In the side of a welding robot's turret is a hatch through which a bent stop pin is changed, perhaps once in years. This part closes it against spatter and dust. The hatch is 66 mm wide and 56 mm high, with 12 mm corner radii. From its centre, four M4 threads lie 38 mm to either side, two of them 22 mm above and two 26 mm below. The machined pad round it is flat for 45.4 mm to each side and 40 mm up and down; the turret's lower rim is at that bottom edge. It carries no load but the odd knock, and hands touch it. The shop builds 300 robots a year, with one hatch each.

A flat plate is enough, since the pad is flat and nothing pushes on it. I cut it by laser from 2 mm DC01 sheet. Steel stands hot spatter well, and at 90 × 80 × 2 mm it weighs only about 113 g on a part of the robot that is not lifted.

The outline laps the opening by 12 mm on every side, which gives a continuous land for liquid gasket and stays on the machined pad. The bottom edge ends flush with the turret's rim. Four 4.5 mm holes follow the threads. They form a rectangle 2 mm below the plate's middle, so the plate can also be screwed on upside down; it then hangs 4 mm below the rim and laps the opening by only 8 mm at the top. The edge that is 14 mm from the hole centres, not 18 mm, goes down, flush with the rim. Corners have a 6 mm radius, and the plate is tumbled before painting so that no sharp edge meets a hand.

The part in CadQuery (millimetres):

```python
"""Stop cover, where it sits on the robot: X points out of the hatch and Z up, from the waist axis at the base's underside. The hatch's centre is at (178, 0, 222)."""

import cadquery as cq

CLEARANCE = {3: 3.4, 4: 4.5, 5: 5.5, 6: 6.6, 8: 9, 10: 11, 16: 18}

SHEET_T = 2
OUTLET_X = 178  # face of the machined pad round the hatch, from the waist axis
HATCH, HATCH_LAP = (-33, 33, 194, 250), 12  # with the waist at +90 the stop pin is seen and changed through it

u0, u1, v0, v1 = HATCH

cover = (
    cq.Workplane("YZ", origin=(OUTLET_X, (u0 + u1) / 2, (v0 + v1) / 2))
    .rect(u1 - u0 + 2 * HATCH_LAP, v1 - v0 + 2 * HATCH_LAP)
    .extrude(SHEET_T)
    .edges("|X")
    .fillet(6)
)

# The clearance holes of a plate that lies on tapped holes.
cover = (
    cover.faces(">X")
    .workplane(origin=(OUTLET_X, 0, 220))
    .rarray(76, 48, 2, 2)
    .hole(CLEARANCE[4])
)

result = cover
```
